- Closes a gap in a satellite's side and serves as ground plane for a navigation antenna.
- Datum: middle of the gap, on the seat surface; x across, y up.
- Gap: 83 mm between the corner rails, 16 mm between the solar panels.
- The rails have M2 threads at x = ±38.5, y = 0.
- Antenna: 13 x 13 mm, 5.1 mm high, 4 g, centred at x = 18 and bonded on. Its coaxial cable, 1.13 mm thick, leaves through the middle of its back.
- Nothing may stand more than 7.5 mm above the seat. A stowed rod lies 4 mm above the seat at x = -37, on a soft pad 2.5 mm high that is stuck to this part.
- Outward load 27 g in spin.
- Yearly need: 2.

A ground plane has to conduct, so this strip is bare 6061-T6, held to the rails by two screws. It is a flat laser-cut piece with no bends.

The outline is 82.5 x 15.4 mm, which leaves about 0.3 mm to rails and panels all round. Corners have a 0.5 mm radius. The sheet is 1.52 mm thick: with the antenna on it the stack is 6.6 mm high, inside the 7.5 mm allowed, and the pad on the metal meets the rod at 4 mm.

There are three holes: two of 2.2 mm for the M2 screws, and one of 3.4 mm under the antenna's centre for the cable. Strip and antenna weigh about 9 g, so 27 g of spin pulls with 2.4 N on two screws.

The model, in FreeCAD:

```python
"""Antenna strip. On the left face: the navigation antenna's ground plane, screwed to the rails."""

import FreeCAD as App
import Part
from FreeCAD import Vector

CLEAR = {2: 2.2, 2.5: 2.7, 3: 3.4, 6: 6.6}
BAY = 98
BAY_PITCH = 114
GAP = BAY_PITCH - BAY
PANEL_W = 82.5
PANEL_R = 0.5
SIDE_SCREW_X = 38.5
STRIP_H = GAP - 0.6
PATCH_X, PATCH_HOLE, GROUND_T = 18, 3.4, 1.52


def sheet(high, thick):
    """A panel-wide plate, centred on the origin, with its upright edges rounded."""
    plate = Part.makeBox(PANEL_W, high, thick, Vector(-PANEL_W / 2, -high / 2, 0))
    upright = [e for e in plate.Edges if e.BoundBox.ZLength > thick / 2]
    return plate.makeFillet(PANEL_R, upright)


STRIP_HOLES = [(a * SIDE_SCREW_X, 0, CLEAR[2]) for a in (-1, 1)]
holes = STRIP_HOLES + [(PATCH_X, 0, PATCH_HOLE)]
thick = GROUND_T

result = sheet(STRIP_H, thick)
for x, y, d in holes:
    result = result.cut(Part.makeCylinder(d / 2, thick + 2, Vector(x, y, -1)))

Part.show(result)
```
